A foam-filled tyre cannot be levered over a rim, so one flange of the wheel has to come off; two wheels on each of ten robots make 20 a year. Measured from the wheel's axis and the rim's end face, the rim is a band from 186 to 203 mm in diameter with six M4 threads, 10 mm deep, evenly spaced on 194.5 mm. The tyre sits on the 203 mm diameter, and its beads are 30.6 mm wide over a seat of 30 mm, so they must be squeezed. The sidewall leaves a recess 216.4 mm across for the flange. In tight turns the tread is pushed sideways with about 150 N. The wheel runs on damp, gritty sheeting.

The job is to press on the tyre's bead all round, which a flat ring does. Cut by laser from 3 mm 6061 plate, it needs no turning, and its six holes come in the same run.

The outside diameter is 216 mm, just inside the sidewall's recess, so the ring overlaps the bead by 6.5 mm. The side force acts about 7.5 mm outside the screw circle. Even if only 100 mm of ring, the arc between two screws, took all 150 N, the stress would be 150 x 7.5 / 150 mm³ = 7.5 MPa.

The bore is 183 mm, which leaves a band 16.5 mm wide with the 4.5 mm holes well inside it. M4 x 12 screws pass the 3 mm and engage 9 mm in the rim. As they are drawn up, the ring closes the 0.6 mm by which the beads are too wide, and that squeeze grips the tyre. The ring is the same on both faces, so it cannot be fitted the wrong way round.

CAD program (FreeCAD, mm):

```python
"""Rim ring. The loose flange: the filled tyre slides onto its seat, and this squeezes its beads."""

import math

import FreeCAD as App
import Part
from FreeCAD import Vector

CLEARANCE = {3: 3.4, 4: 4.5, 5: 5.5, 6: 6.6, 8: 9}
RIM_D = 216
RIM_FLANGE = 3
SPOKES = 6
RIM_RING_BORE, RIM_PCD = 183, 194.5  # the inboard flange is screwed on

flange = Part.makeCylinder(RIM_D / 2, RIM_FLANGE)
holes = [Part.makeCylinder(RIM_RING_BORE / 2, RIM_FLANGE)]
for i in range(SPOKES):
    angle = 2 * math.pi * i / SPOKES
    center = Vector(RIM_PCD / 2 * math.cos(angle), RIM_PCD / 2 * math.sin(angle), 0)
    holes.append(Part.makeCylinder(CLEARANCE[4] / 2, RIM_FLANGE, center))
flange = flange.cut(holes)

result = flange
Part.show(result)
```
